A wire spool turns on a plastic hub, which runs on a fixed aluminium axle and is braked by a spring. Design the part that the spring pushes against.

Datum is the shoulder inside the hub, looking outward. On it lies a steel washer, 34 mm across and 2 thick. Then comes the spring, 28 mm outside, which must be held 26 mm long and gives 96 N. The axle here is 19.9 mm in diameter and plain. Round it the hub has a chamber of 36 mm bore, 55 deep, and its outer end needs support there as it turns slowly.

When the robot swivels, the spool is thrown outward with up to 360 N. The hub may move out by 1 mm at most before it is stopped. The part is set from outside, with a key through a 9 mm hole in the hub, 34 mm out from the shoulder. Yearly need: 300.

The throw of 360 N beats the spring's 96 N, so the spring alone cannot stop the hub. I give the collar a skirt that reaches over the spring and ends 0.5 mm short of the washer. The hub moves that far and then bears on solid metal.

The skirt is 25.5 mm long, with a 29 mm bore that clears the spring by 0.5 all round. Outside, the collar is 35.6 mm, which leaves 0.2 mm all round in the hub's chamber, so it also guides the hub's outer end. The skirt meets the washer on about 200 mm², so 360 N presses there with 2 MPa.

It is turned from 6061 bar in one piece. The solid end is 12 mm long and bored 20 mm for the axle. An M6 set screw in the middle of it lies 34 mm from the shoulder, under the key hole. Pressed in with 5 kN, it holds about 2 × 0.15 × 5 = 1.5 kN.

The model, in build123d:

```python
"""Spool collar. Bears the hub's far end, and sets the brake's spring. Its skirt stops the hub when the swivel throws the spool outward.
z = 0 is the face that the spring pushes on, 28 out from the hub's shoulder, and +z looks outward."""

import math
from dataclasses import dataclass
from build123d import *

STOCK = 3
LEAD = 0.5
COARSE = {3: 0.5, 4: 0.7, 5: 0.8, 6: 1, 8: 1.25, 10: 1.5, 12: 1.75}
CENTRE = ((0, 0),)
WAYS = {"+X": (1, 0, 0), "-X": (-1, 0, 0), "+Y": (0, 1, 0), "-Y": (0, -1, 0), "+Z": (0, 0, 1), "-Z": (0, 0, -1)}


def facing(way, x=0.0, y=0.0, z=0.0):
    """The plane through a point that looks that way. Its own x is the part's x, or the part's y if it looks along x."""
    return Plane((x, y, z), x_dir=(0, 1, 0) if "X" in way else (1, 0, 0), z_dir=WAYS[way])


@dataclass(frozen=True)
class Seat:
    """A round machined face or bore: from stock above the plane to depth below it, outside inner. cored: what is open already."""

    plane: Plane
    d: float
    depth: float = 0
    stock: float = STOCK + 1
    inner: float = 0
    cored: float = 0
    fit: bool = False
    points: tuple = CENTRE


@dataclass(frozen=True)
class Pocket:
    """A machined flat or pocket inside corners (u, v, radius), moved out by grow. open: it has no wall, and is faced."""

    plane: Plane
    corners: tuple
    depth: float = 0
    stock: float = STOCK + 1
    grow: float = 0
    open: bool = False


@dataclass(frozen=True)
class Holes:
    """Drilled holes. pitch: tapped to depth. sink: a counterbore (d, depth). cone: a countersink. flat: no drill point. stock: what stands above the plane."""

    plane: Plane
    points: tuple
    d: float
    depth: float
    pitch: float = 0
    through: bool = False
    sink: tuple = ()
    ream: bool = False
    flat: bool = False
    stock: float = 0
    cone: float = 0


def tapped(plane, points, size, depth, through=False, pitch=0, **more):
    return Holes(plane, points, size, depth, pitch or COARSE[size], through, **more)


AXLE_END = 20
REEL_CHAMBER = 36
BRAKE_SPRING = {"wire": 2.5, "outer": 28, "active_coils": 4, "free_length": 42, "fitted_length": 26}  # 96 N, which brakes with 1.6 N m


def outline(corners, grow=0.0):
    """A flat outline through corners (u, v) or (u, v, radius), moved out by grow."""
    points = [Vector(*c[:2]) for c in corners]
    sense = math.copysign(1, sum(a.cross(b).Z for a, b in zip(points, points[1:] + points[:1])))
    bends = []
    for k, corner in enumerate(corners):
        a, b = (points[k] - points[k - 1]).normalized(), (points[(k + 1) % len(points)] - points[k]).normalized()
        turn = math.atan2(a.cross(b).Z, a.dot(b))
        out = (Vector(a.Y, -a.X) + Vector(b.Y, -b.X)).normalized() * sense
        at = points[k] + out * (grow / math.cos(turn / 2))
        r = max(corner[2] + grow * sense * math.copysign(1, turn), 1) if len(corner) > 2 else 0
        reach = r * abs(math.tan(turn / 2))
        bends.append((at - a * reach, at + (b - a) * (r * math.tan(abs(turn) / 4) / (2 * math.cos(turn / 2))), at + b * reach))
    edges = []
    for before, bend in zip(bends[-1:] + bends, bends):
        edges.append(Edge.make_line(before[2], bend[0]))
        if (bend[0] - bend[2]).length > 1e-6:
            edges.append(Edge.make_three_point_arc(*bend))
    face = Face(Wire(edges))
    return face if face.normal_at().Z > 0 else -face


def prism(plane, corners, height, grow=0.0, taper=0.0, edge=0.0):
    """An outline drawn out of its plane, with draft, and rounded at its far end."""
    with BuildPart() as part:
        extrude(plane * outline(corners, grow), height, plane.z_dir, taper=taper)
        if edge:
            fillet(part.faces().filter_by(plane).sort_by(Axis(plane.origin, plane.z_dir))[-1].edges(), edge)
    return part.part


def turned(profile, plane=Plane.XY):
    """A solid of revolution about the plane's normal. profile: (diameter, height) or (diameter, height, radius)."""
    face = Plane.XZ * outline([(p[0] / 2, *p[1:]) for p in profile])
    return plane * Solid.revolve(face, 360, Axis.Z)


def at_points(plane, points):
    return [plane.shift_origin(plane.from_local_coords(Vector(u, v))) for u, v in points]


def drill_depths(holes):
    """How deep the full size goes, the drill's size, and how deep its shoulder goes."""
    if holes.pitch:
        core = round(holes.d - holes.pitch + 0.01, 1)
        return (holes.depth + 2 * holes.pitch, core, holes.depth + 4 * holes.pitch) if holes.through else (holes.depth, core, holes.depth + 3 * holes.pitch)
    if holes.ream:
        return (holes.depth + 1, holes.d - 0.2, holes.depth + 2) if holes.through else (holes.depth, holes.d - 0.2, holes.depth + 1.5)
    return holes.depth + holes.through, holes.d, holes.depth + holes.through


def cutter(feature):
    """What a machined feature takes away."""
    if isinstance(feature, Pocket):
        return [prism(feature.plane.offset(-feature.depth), feature.corners, feature.depth + feature.stock, feature.grow)]
    if isinstance(feature, Seat):
        d, top = feature.d, feature.stock
        wall = [(d, -LEAD), (d + 2 * LEAD, 0)] + ([(d + 2 * LEAD, top)] if top else []) if feature.fit else [(d, top)]
        profile = [(feature.inner, -feature.depth), (d, -feature.depth), *wall, (feature.inner, top)]
    else:
        full, drill, shoulder = drill_depths(feature)
        profile = [(0, -shoulder - (0.3 * drill if drill <= 25 and not feature.flat else 0)), (drill, -shoulder)]
        profile += [(drill, -full), (feature.d, -full)] if drill < feature.d else []
        if feature.sink:
            profile += [(feature.d, -feature.sink[1]), (feature.sink[0], -feature.sink[1]), (feature.sink[0], feature.stock)]
        elif feature.cone:
            profile += [(feature.d, (feature.d - feature.cone) / 2), (feature.cone, 0)]
        else:
            profile += [(feature.d, feature.stock)]
        profile += [(0, feature.stock)]
    return [turned(profile, plane) for plane in at_points(feature.plane, feature.points)]


def machine(cuts):
    """Cuts flats, then seats, then holes out of the part that is being built."""
    for kind in (Pocket, Seat, Holes):
        if tools := [tool for feature in cuts.values() if isinstance(feature, kind) for tool in cutter(feature)]:
            add(tools, mode=Mode.SUBTRACT)


def chamfered(profile, size=LEAD):
    """A turned profile with every outside corner broken."""
    points = [Vector(d / 2, z) for d, z in profile]
    sense = sum(a.cross(b).Z for a, b in zip(points, points[1:] + points[:1]))
    out = []
    for k, p in enumerate(points):
        a, b = (p - points[k - 1]).normalized(), (points[(k + 1) % len(points)] - p).normalized()
        out += [p - a * size, p + b * size] if p.X and a.cross(b).Z * math.copysign(1, sense) > 0.99 else [p]
    return [(2 * p.X, p.Y) for p in out]


COLLAR_L = 12
COLLAR_D, REEL_FLOAT = REEL_CHAMBER - 0.4, 0.5
SKIRT_BORE, SKIRT_L = BRAKE_SPRING["outer"] + 1, BRAKE_SPRING["fitted_length"] - REEL_FLOAT
COLLAR = chamfered([(SKIRT_BORE, -SKIRT_L), (COLLAR_D, -SKIRT_L), (COLLAR_D, COLLAR_L), (AXLE_END, COLLAR_L), (AXLE_END, 0), (SKIRT_BORE, 0)])
COLLAR_CUTS = {"Set screw hole": tapped(facing("+X", REEL_CHAMBER / 2, 0, COLLAR_L / 2), CENTRE, 6, (REEL_CHAMBER - AXLE_END) / 2, True)}
profile = COLLAR
cuts = COLLAR_CUTS

with BuildPart() as part:
    revolve(Plane.XZ * outline([(p[0] / 2, *p[1:]) for p in profile]), Axis.Z)
    machine(cuts or {})

result = part.part
```
